Operators carry wafer cassettes about a cleanroom on a small tray, and one upright at each end joins its floor to a handle. The floor is 157 mm wide between its folded edges and is screwed on from below by two M4 screws 100 apart. The handle is a flat plate, screwed on from above by three M4 screws at -60, 0 and 60 from the middle. Gloved fingers need 80 mm of height under it. Tray and load come to 5 kg, so an end takes 25 N, or 50 N when it is snatched up. The tray is wiped with alcohol. 80 are made a year.

The upright is a flat plate, 136 wide and 95 high, with every screw in its edges. That saves brackets and leaves flat faces to wipe. The 95 gives the fingers their 80 with some to spare, and 136 fits between the floor's folded edges.

Thickness follows from the threads. In 9.53 plate an M4 hole keeps 2.8 mm on each side. The holes are 14 deep.

Two windows of 48 x 57 with 8 mm corners take out about 140 g of 330 g, which counts in something carried by hand. Their edges stay clear of the threads, by 6 at the bottom and 4 at the top. The three ribs left are 13 to 14 wide, so 50 N hardly stresses them.

6061 is light and cuts cleanly by laser. The edges are then drilled and tapped, and the plate is black anodised against alcohol and scratches.

CAD program (OpenSCAD, mm):

```openscad
// Tray end.

$fn = 96;
eps = 0.01;

PLATE = 9.53;
TAP_D = 4;
TAP_DEPTH = 14;
TRAY_END = [136, 95];
TRAY_SCREWS = [-50, 50];
HANDLE_SCREWS = [-60, 0, 60];

WINDOW_WIDTH = 48;
WINDOW_Z = [20, TRAY_END[1] - 18];
WINDOW_RADIUS = 8;
WINDOWS = [-31, 31];

width = TRAY_END[0];
height = TRAY_END[1];

module rectangle(u, v, radius = 0) {
    offset(r = radius)
        offset(delta = -radius)
            translate([u[0], v[0]])
                square([u[1] - u[0], v[1] - v[0]]);
}

// Upright plate, centred on y = 0, from a profile in x and z
module upright(thickness) {
    rotate([90, 0, 0])
        linear_extrude(height = thickness, center = true)
            children();
}

difference() {
    upright(PLATE)
        rectangle([-width / 2, width / 2], [0, height]);

    for (x = WINDOWS)
        upright(PLATE + 2 * eps)
            rectangle([x - WINDOW_WIDTH / 2, x + WINDOW_WIDTH / 2], WINDOW_Z, WINDOW_RADIUS);

    for (x = TRAY_SCREWS)
        translate([x, 0, -eps])
            cylinder(d = TAP_D, h = TAP_DEPTH + eps);

    for (x = HANDLE_SCREWS)
        translate([x, 0, height - TAP_DEPTH])
            cylinder(d = TAP_D, h = TAP_DEPTH + eps);
}
```
